- Rear housing of a toy gearmotor. It holds the motor and carries the rear frame pins.
- Datum: motor axis = z, outboard; frame pins along x at z = 0; y up. Installed, -z points inward and 23.6 degrees upward.
- Motor: 32 mm can, z = 4.7 to 24.2, 48 g, pushed rearward by the gearbox.
- Frame pins: 4.8 mm, reaching in to x = ±12.1, with lips opening at ±12.8. Frame pieces lie beyond x = ±20.
- Cap: meets at z = 32. Four tongues, one each 90 degrees, taper from 13.2 mm wide there to 8.8 mm at z = 25.1. Barbs 2.6 mm wide at y = ±2 on both x sides catch at z = 16.6 to 18.6.
- Lead: leaves level, below the axis, through a 10.4 × 5.4 mm window in a 1.5 mm wall.
- Stall torque 0.4 N m. 40,000 a year.

The case is an ABS cup, open toward the cap, with 1.5 mm walls and 0.6 degrees of draft. It is a 39.6 mm barrel with side flats 39.8 mm apart at the seam, so it just fits between the frame pieces.

A stall puts 400 / 33 = 12 N on each pin if these two take it alone. Solid bosses run in to x = ±12.95, behind which the pins' lips snap. The same bosses stop the can's rear rim, and four ribs centre it.

A flat rear would aim the lead upward at 23.6 degrees. Below a cross lug I lean the face forward by 25 degrees, so the window faces level.

Notches take the cap's tongues, and four small windows its barbs, so no screws are needed. The outside also has shallow flutes, label recesses, a small slot and a shallow step. In the injection mould, two side cores form pin holes, barb windows and label recesses.

The part in CadQuery (millimetres):

```python
"""Motor case."""

from math import cos, hypot, radians, sin, tan
import cadquery as cq

PITCH = 8
PLAY = 0.1  # each element is this much short of its room at each face
BEAM_W = 7.4
HOLE_D = 4.9
RECESS_D, RECESS_H = 6, 0.7  # counterbore for a pin's collar or lip
DRAFT = 0.6
WALL = 1.5
RUN = 0.2  # clearance of moulded running fits
MOTOR_R, FLAT_X, FLAT_W = 19.8, 19.9, 14
MOTOR_REAR = -3
SEAM = 32
TONGUE_END = 25
TONGUE_TIP = 9
GROOVES, GROOVE_H = ((24, 33), (41, 50), (59, 69)), 0.4  # degrees from the side flat
CHAMFER, CHIN = 1, 25  # below the lug the rear face leans forward by CHIN degrees
LUG_REAR, LUG_TIP, LUG_ROOT = -4.2, 6, 11.6
LATCH_W, LATCH_H, LATCH_Y = 4.5, 1.1, 17.1  # slot at the top of the rear face
NOTCH_W, NOTCH_L = 10, 3.5  # shallow step above it
BOSS_IN = 12.95  # inner end of the side pin holes
CATCH_Z = 18.6
CATCH_L = 2
CATCH_W = 2.6
CATCH_Y = 2
HOOK_IN = 16.85
LABEL, LABEL_Z, LABEL_H = 10, 10, 0.3
LEAD_Y = -10.3
CAN_D, CAN_L, CAN_FRONT = 32, 19.5, 24.2
LEAD_WINDOW, WINDOW_R = (10.4, 5.4), 1  # passes the plug of a ready-made lead
SLOPE = tan(radians(DRAFT))


def box_between(x0, x1, y0, y1, z0, z1):
    return (
        cq.Workplane("XY")
        .box(abs(x1 - x0), abs(y1 - y0), abs(z1 - z0), centered=False)
        .translate((min(x0, x1), min(y0, y1), min(z0, z1)))
    )


def drafted_box(x0, x1, y0, y1, z0, z1):
    """A block of full size at z0 that narrows toward z1."""
    width, depth, less = abs(x1 - x0), abs(y1 - y0), 2 * SLOPE * abs(z1 - z0)
    return (
        cq.Workplane("XY", origin=((x0 + x1) / 2, (y0 + y1) / 2, z0))
        .rect(width, depth)
        .workplane(offset=z1 - z0)
        .rect(width - less, depth - less)
        .loft(ruled=True)
    )


def drafted_round(d, z0, z1):
    """A round of diameter d at z0 that narrows toward z1."""
    height = abs(z1 - z0)
    cone = cq.Solid.makeCone(
        d / 2, d / 2 - height * SLOPE, height, cq.Vector(0, 0, z0), cq.Vector(0, 0, 1 if z1 > z0 else -1)
    )
    return cq.Workplane(obj=cone)


def turned(*points):
    """The solid of revolution about z through (radius, z) points."""
    return cq.Workplane("XZ").polyline(points).close().revolve(360, (0, 0, 0), (0, 1, 0))


def pin_hole(length):
    """Standard pin hole about z = 0, with its counterbore."""
    r, wide, end, step = HOLE_D / 2, RECESS_D / 2, length / 2, length / 2 - RECESS_H
    mouth = [(r, step - 0.3), (r + 0.04, step), (wide - 0.05, step), (wide + 0.02, end)]
    return turned((0, -end), (r, -end), *mouth, (0, end))


def motor_form(z, inset=0.0):
    """The barrel with its two side flats, from the seam to z; inset gives the room inside."""
    return drafted_round(2 * (MOTOR_R - inset), SEAM, z).union(
        drafted_box(inset - FLAT_X, FLAT_X - inset, inset - FLAT_W / 2, FLAT_W / 2 - inset, SEAM, z)
    )


def motor_grooves(z, grooves):
    """Shallow flutes along the barrel, from the seam to z."""

    def section(half):
        return [
            (MOTOR_R - 2, -half + 1.5),
            (MOTOR_R + 1, -half - 0.5),
            (MOTOR_R + 1, half + 0.5),
            (MOTOR_R - 2, half - 1.5),
        ]

    flutes = cq.Workplane("XY")
    for low, high in grooves:
        half = MOTOR_R * sin(radians(high - low) / 2)
        wider = SLOPE * (SEAM - z) * hypot(3, 2) / 3  # draft, square to the slanting sides
        flute = (
            cq.Workplane("XY", origin=(0, 0, SEAM))
            .polyline(section(half))
            .close()
            .workplane(offset=z - SEAM)
            .polyline(section(half + wider))
            .close()
            .loft(ruled=True)
        )
        for middle in (low + high) / 2, 180 - (low + high) / 2:
            for turn in (middle, middle + 180):
                flutes = flutes.union(flute.rotate((0, 0, 0), (0, 0, 1), turn))
    return flutes.cut(drafted_round(2 * (MOTOR_R - GROOVE_H), SEAM, z))


def tongues():
    """Four tapered prisms in which the cap reaches back into the case."""
    root, tip = FLAT_W / 2 - 0.3, TONGUE_TIP / 2
    points = [(-tip, TONGUE_END), (tip, TONGUE_END), (root, SEAM), (-root, SEAM)]
    across, along = (
        cq.Workplane(plane).polyline(points).close().extrude(FLAT_X + 1, both=True) for plane in ("XZ", "YZ")
    )
    return across.union(along)


def side_pin_holes():
    length = FLAT_X - BOSS_IN + 0.5
    hole = pin_hole(length).rotate((0, 0, 0), (0, 1, 0), 90).translate((FLAT_X - length / 2, 0, 0))
    return hole.union(hole.rotate((0, 0, 0), (0, 0, 1), 180))


def rear_end(inset=0.0):
    """What lies in front of the case's rear face, with its chamfer and its leaning lower half."""
    z, lean = MOTOR_REAR + inset, tan(radians(CHIN))
    r, knee = MOTOR_R - SLOPE * (SEAM - MOTOR_REAR) - CHAMFER - 0.4 * inset, -LUG_ROOT / 2 + 0.2 * inset - 0.3
    chin = (
        cq.Workplane("YZ")
        .polyline([(knee, z), (-30, z + lean * (30 + knee)), (-30, z - 1), (knee, z - 1)])
        .close()
        .extrude(30, both=True)
    )
    return turned((0, z), (r, z), (r + 6, z + 6), (r + 6, SEAM), (0, SEAM)).cut(chin)


def motor_room():
    floor, can_rear = MOTOR_REAR + WALL, CAN_FRONT - CAN_L
    room = (
        motor_form(floor, WALL)
        .intersect(rear_end(WALL))
        .union(drafted_box(-BOSS_IN - 0.06, BOSS_IN + 0.06, -LUG_TIP / 2, LUG_TIP / 2, floor, LUG_REAR + 1.2))
    )
    for way in (-1, 1):  # pin bosses, on which the can's rim bears
        room = room.cut(
            drafted_box(way * (BOSS_IN - 0.04), way * (FLAT_X + 1), -BEAM_W / 2, BEAM_W / 2, LUG_REAR, can_rear)
        )
    rib = drafted_box(CAN_D / 2 - 0.03, MOTOR_R, -0.6, 0.6, floor, can_rear + PITCH)
    for angle in (45, 135, 225, 315):  # ribs that centre the can
        room = room.cut(rib.rotate((0, 0, 0), (0, 0, 1), angle))
    return room


part = (
    motor_form(MOTOR_REAR)
    .cut(motor_grooves(MOTOR_REAR, GROOVES))
    .intersect(rear_end())
    .cut(box_between(-NOTCH_W / 2, NOTCH_W / 2, MOTOR_R - 0.7, MOTOR_R, MOTOR_REAR, MOTOR_REAR + NOTCH_L))
)

# lug across the rear
lug = (
    cq.Workplane("YZ")
    .polyline(
        [
            (-LUG_TIP / 2, LUG_REAR),
            (LUG_TIP / 2, LUG_REAR),
            (LUG_ROOT / 2, MOTOR_REAR),
            (LUG_ROOT / 2 + 0.1, 0),
            (-LUG_ROOT / 2 - 0.1, 0),
            (-LUG_ROOT / 2, MOTOR_REAR),
        ]
    )
    .close()
    .extrude(FLAT_X, both=True)
    .intersect(drafted_box(-FLAT_X, FLAT_X, -FLAT_W, FLAT_W, SEAM, LUG_REAR))
)
part = part.union(lug).cut(motor_room()).cut(tongues()).cut(side_pin_holes())

for way in (-1, 1):
    for y in (-CATCH_Y, CATCH_Y):  # windows for the cap's hooks
        part = part.cut(
            box_between(
                way * HOOK_IN,
                way * FLAT_X,
                y - CATCH_W / 2 - PLAY,
                y + CATCH_W / 2 + PLAY,
                CATCH_Z - CATCH_L - RUN,
                CATCH_Z + RUN,
            )
        )
    part = part.cut(
        box_between(
            way * (FLAT_X - SLOPE * (SEAM - LABEL_Z) - LABEL_H),
            way * FLAT_X,
            -LABEL / 2,
            LABEL / 2,
            LABEL_Z - LABEL / 2,
            LABEL_Z + LABEL / 2,
        )
    )

latch_depth = 3 * WALL
latch_slot = (
    cq.Workplane("XY", origin=(0, LATCH_Y, MOTOR_REAR))
    .slot2D(LATCH_W, LATCH_H)
    .workplane(offset=latch_depth)
    .slot2D(LATCH_W + 2 * SLOPE * latch_depth, LATCH_H + 2 * SLOPE * latch_depth)
    .loft(ruled=True)
)

# the lead's window in the leaning face
window_depth = CAN_FRONT - CAN_L - MOTOR_REAR
window_w, window_h = LEAD_WINDOW[0], LEAD_WINDOW[1] * cos(radians(CHIN)) + WALL * sin(radians(CHIN))
grow = SLOPE * window_depth
outside = cq.Sketch().rect(window_w, window_h).vertices().fillet(WINDOW_R)
inside = cq.Sketch().rect(window_w + 2 * grow, window_h + 2 * grow).vertices().fillet(WINDOW_R + grow)
lead_window = (
    cq.Workplane("XY", origin=(0, LEAD_Y, MOTOR_REAR))
    .placeSketch(outside, inside.moved(cq.Location(cq.Vector(0, 0, window_depth))))
    .loft(ruled=True)
)

result = part.cut(latch_slot).cut(lead_window)
```
